The floor of a microwave oven's cavity carries the turntable and catches spills. Take the turntable axis at the floor's upper face as datum. Side walls 306 mm apart and front and rear plates 278.4 apart are spot welded round it, centred on the axis. Three rollers, 18 across and 4 wide, run on it at radius 90 under a glass tray whose underside is at +13; with a 4 kg dish each presses with 15 N. A loose ring without a pivot carries the rollers; its skirt, 80 in inside radius, reaches down to -3.5 and must be kept centred by the floor. A 7 mm motor shaft comes up through the middle to a coupler whose underside is at +6.2, and the motor hangs from two welded studs at 14 mm to the right and 29.5 to front and rear. It meets grill heat, grease and wiping, and half a litre of spilt liquid must not reach the motor. The yearly number is 200,000.

Spills and rollers shape this piece: it is a shallow pan with a sunk track and a raised centre. DC01 steel, 0.6 mm, is drawn, then pierced, and enamelled after welding.

- **Rim:** turned up 9 mm all round, it laps the walls and plates for spot welds.
- **Track:** an 18 mm roller under a tray at +13 needs its path 5 mm below the floor. The track's sloped sides suit drawing and wiping. The inner one also centres the rollers' ring: at -3.5 it stands at radius 79.45, 0.55 inside the skirt.
- **Boss:** it rises 5.5 mm round the shaft, 0.7 under the coupler. Up to its top the pan holds 306 × 278 × 5.5 mm = 0.47 L, and the track brings that to about half a litre.
- **Hole:** 8.2 mm leaves 0.6 all round the shaft.

The inside bend at the rim is 2 mm, over three times the sheet's thickness, so that it draws without tearing.

The model, in CadQuery:

```python
"""Cavity floor."""

from math import atan2, copysign, cos, sin, tan
import cadquery as cq

DEPTH = 280
PLATE = 0.8
DRAWN = 0.6
DRAW_R = 2
CAVITY_W = 306
TRACK_R = 90
TRACK_DEPTH = 5
PAN_RIM, BOSS = 9, 5.5  # the floor holds half a litre below the shaft's hole
MOTOR_SHAFT = (7, 5.5)


def turned(*corners):
    """A section of corners (r, z) or (r, z, radius), revolved about z."""
    section = cq.Workplane("XZ").moveTo(*corners[0])
    for before, (x, z, *r), after in zip(corners, corners[1:], corners[2:] + corners[:1]):
        if not r:
            section = section.lineTo(x, z)
            continue
        corner = cq.Vector(x, z)
        u = (cq.Vector(*before[:2]) - corner).normalized()
        v = (cq.Vector(*after[:2]) - corner).normalized()
        half = u.getAngle(v) / 2
        start, end = corner + u * (r[0] / tan(half)), corner + v * (r[0] / tan(half))
        middle = corner + (u + v).normalized() * (r[0] / sin(half) - r[0])
        section = section.lineTo(start.x, start.y).threePointArc(middle, end)
    return section.close().revolve(360, (0, 0, 0), (0, 1, 0))


def skin(t, *line):
    """The turned sheet, t thick, that lies on a line of corners; the line's ends are level."""
    upper = [(line[0][0], line[0][1] + t)]
    for before, (x, z, r), after in zip(line, line[1:], line[2:]):
        a = atan2(z - before[1], x - before[0])
        b = atan2(after[1] - z, after[0] - x)
        reach = t / cos((b - a) / 2)
        upper.append((x - reach * sin((a + b) / 2), z + reach * cos((a + b) / 2), r - copysign(t, b - a)))
    upper.append((line[-1][0], line[-1][1] + t))
    return turned(*line, *reversed(upper))


def pan(width, depth, z0, corner_r, floor_r):
    """A block up to the pan's rim, with round corners and a round lower edge."""
    return (
        cq.Workplane("XY", origin=(0, 0, z0))
        .box(width, depth, PAN_RIM - z0, centered=(True, True, False))
        .edges("|Z").fillet(corner_r)
        .faces("<Z").edges().fillet(floor_r)
    )


def cavity_floor():
    """A pan, with a track for the rollers and a boss round the shaft."""
    r, t, low = TRACK_R, DRAWN, -TRACK_DEPTH - DRAWN
    width, depth = CAVITY_W, DEPTH - 2 * PLATE
    rim = (
        pan(width, depth, -t, 3.5, DRAW_R + t)
        .cut(pan(width - 2 * t, depth - 2 * t, 0, 3.5 - t, DRAW_R))
        .cut(cq.Workplane("XY").circle(r + 20).extrude(1, both=True))
    )
    middle = skin(
        t,
        ((MOTOR_SHAFT[0] + 1.2) / 2, BOSS - t), (8, BOSS - t, 5), (21, -t, 6),
        (r - 14.3, -t, 3), (r - 9.3, low, 3.6), (r + 5, low, 4.6), (r + 14, -t, 6), (r + 20, -t),
    )
    return rim.union(middle)


result = cavity_floor()
```
